A 180 mm stack of these laminations forms the rotor iron of a four-pole induction motor that gives 25 N m at peak. The stack is shrunk hot onto a knurled steel shaft seat of 34.08 mm, and turns in a 70 mm stator bore with 36 slots, where the gap is to be 0.3 mm. Aluminium conductors are die cast through it in place, the flux is 4.5 mWb a pole, and 3,000 motors are made a year.

The sheet is stamped from 0.5 mm M400-50A in a progressive die. Its bore is 34 mm, held to ±0.035 mm, so even the largest bore is tight on the 34.08 mm knurl. The rim is ground to 69.4 mm once the stack is on its shaft, because stamping and stacking alone would not keep a 0.3 mm gap even. A sheet stamped at 69.4 mm would leave no stock for that, so the die stamps it 0.2 mm a side larger, at 69.8 mm, and the program draws it so.

There are 26 slots. An equal count of 36 could lock against the stator's teeth at standstill. Each slot is a pear, 4.2 mm wide near the rim and 2 mm at its foot, which leaves nearly parallel teeth of about 3.5 mm. A 1.2 mm neck opens it to the rim, so no thin iron bridge carries leakage flux.

Only 5.5 mm of iron remains inside the slots. Alone it would saturate, at 2.25 mWb / (5.5 × 180 mm) = 2.3 T, so I count on the solid steel shaft to carry part of the flux.

The part in CadQuery (millimetres):

```python
"""Rotor sheet."""

from math import atan2, cos, degrees, radians, sin, sqrt
import cadquery as cq

CORE_BORE = 70
SHEET_T = 0.5
AIR_GAP, BARS = 0.3, 26
ROTOR_D = CORE_BORE - 2 * AIR_GAP
BAR_TOP_R, BAR_TOP_D, BAR_FOOT_R, BAR_FOOT_D, BAR_NECK = 31.7, 4.2, 23.5, 2, 1.2
CORE_SEAT_D = 34


def polar(r, angle):
    return r * cos(radians(angle)), r * sin(radians(angle))


def bar_shape(to):
    """A rotor slot along +x: a pear with a neck that runs out to the radius to."""
    lean = degrees(atan2((BAR_TOP_D - BAR_FOOT_D) / 2, sqrt((BAR_TOP_R - BAR_FOOT_R) ** 2 - (BAR_TOP_D - BAR_FOOT_D) ** 2 / 4)))
    on = lambda r, d, angle: (r + polar(d / 2, angle)[0], polar(d / 2, angle)[1])
    neck = degrees(atan2(BAR_NECK, sqrt(BAR_TOP_D ** 2 - BAR_NECK ** 2)))
    return (
        cq.Workplane("XY")
        .moveTo(*on(BAR_FOOT_R, BAR_FOOT_D, 90 + lean))
        .threePointArc(on(BAR_FOOT_R, BAR_FOOT_D, 180), on(BAR_FOOT_R, BAR_FOOT_D, 270 - lean))
        .lineTo(*on(BAR_TOP_R, BAR_TOP_D, -90 - lean))
        .threePointArc(on(BAR_TOP_R, BAR_TOP_D, -60), on(BAR_TOP_R, BAR_TOP_D, -neck))
        .lineTo(to, -BAR_NECK / 2)
        .lineTo(to, BAR_NECK / 2)
        .lineTo(*on(BAR_TOP_R, BAR_TOP_D, neck))
        .threePointArc(on(BAR_TOP_R, BAR_TOP_D, 60), on(BAR_TOP_R, BAR_TOP_D, 90 + lean))
        .close()
    )


stock = 0.2  # a side, on the rim: ground off once the stack is on its shaft

slot = bar_shape(ROTOR_D / 2 + 1).extrude(SHEET_T).val()
sheet = (
    cq.Workplane("XY")
    .circle(ROTOR_D / 2 + stock)
    .circle(CORE_SEAT_D / 2)
    .extrude(SHEET_T)
    .polarArray(0, 0, 360, BARS)
    .eachpoint(lambda loc: slot.moved(loc), combine="cut")
)

result = sheet
```
